This is the base of a desktop box that hides a USB charger; 20,000 a year. Measure from the centre of its underside, x across and y to the back.

- Outline of the box: 250 x 165 mm, corner radius 4. Four walls, 6 mm thick, stand round the edge with their lower edges at z = 3. Their inner faces are 238 x 153 mm apart, and the floor must hold them square while the glue sets.
- Two partitions, 6 mm thick, run front to back at x = ±70, with their feet at z = 5.
- A watch tray's hook plate, 58 mm wide and 6 mm thick with its edges rounded by 1 mm, hangs 0.2 mm inside either side wall, centred on y = 0, with its foot at z = 6. The floor must catch at least 2 mm of it and allow 0.5 mm of play each way.
- The lid's underside is at z = 57; keep 45 mm clear below it.

The box carries 50 N of devices, stands in heated rooms and tips less easily if its base is heavy.

The floor has to locate four walls, two partitions and a hook plate, so it is one routed board of laminated bamboo, 9 mm thick. That leaves 48 mm under the lid and catches 3 mm of the hook plate. At about 230 g it also puts weight low down.

A 3 mm band forms the full 250 x 165 mm outline. Inside it a raised field of 237.5 x 152.5 mm fits between the walls with 0.25 mm on each side and squares them.

The partition grooves are 6.2 mm wide and run right through, so the cutter needs no stop. They are 4 mm deep, which puts their bottoms at z = 5 and leaves 5 mm of wood.

The two hook notches share that depth, so the plate's foot hangs 1 mm clear. They are 59 mm wide and reach 12 mm in from the wall face. Their 5.5 mm corner radii start 6.5 mm from the wall face, and the plate reaches 6.2 mm in, so it has its full 0.5 mm of play each way. Notches that reach only 10 mm in would start their radii at 4.5 mm, and the plate's rounded edges would meet them after 0.44 mm. The lower rim is rounded by 1 mm.

The model, in FreeCAD:

```python
"""Floor."""

import FreeCAD as App
import Part
from FreeCAD import Vector

BOARD = 6  # sanded to thickness within 0.1
EASE = 1  # radius on the lower rim
PLAY = 0.2  # in grooves and rebates
GAP = 0.5  # between pieces that the owner takes apart
WIDTH, DEPTH, CORNER_R = 250, 165, 4
BAND = 3  # the floor's edge that shows under the walls
FLOOR_T, FLOOR_HOUSING = 9, 4  # thick enough to house the tray's hook plate, and its weight steadies the box
FLOOR_PLAY = 0.5  # of the floor's raised field between the walls
HOOK_NOTCH, HOOK_NOTCH_R = 12, 5.5  # in the floor at either side wall; keeps the tray from sliding along the wall; the radii start past the hook plate
PARTITION_X = 70
INSIDE_W, INSIDE_D = WIDTH - 2 * BOARD, DEPTH - 2 * BOARD
TRAY_W = 58


def centred_box(width, depth, height, x=0, z=0):
    """Box centred on (x, 0) that stands on height z."""
    return Part.makeBox(width, depth, height, Vector(x - width / 2, -depth / 2, z))


def round_corners(box, radius):
    """Fillet the upright edges of a box."""
    upright = [
        e for e in box.Edges if abs(e.Vertexes[0].Z - e.Vertexes[-1].Z) > 1e-6
    ]
    return box.makeFillet(radius, upright)


def floor_housings():
    """Partition grooves, and notches for the foot of the tray's hook plate."""
    z = FLOOR_T - FLOOR_HOUSING
    housings = []
    for side in (-1, 1):
        groove = centred_box(
            BOARD + PLAY, DEPTH, FLOOR_HOUSING, side * PARTITION_X, z
        )
        notch = centred_box(
            2 * HOOK_NOTCH, TRAY_W + 2 * GAP, FLOOR_HOUSING, side * INSIDE_W / 2, z
        )
        housings += [groove, round_corners(notch, HOOK_NOTCH_R)]
    return housings


floor = round_corners(centred_box(WIDTH, DEPTH, BAND), CORNER_R)
underside = min(floor.Faces, key=lambda f: f.CenterOfMass.z)
floor = floor.makeFillet(EASE, underside.Edges)
field = centred_box(INSIDE_W - FLOOR_PLAY, INSIDE_D - FLOOR_PLAY, FLOOR_T)
floor = floor.fuse(field)  # the raised field squares the walls
for housing in floor_housings():
    floor = floor.cut(housing)

result = floor.removeSplitter()
Part.show(result)
```
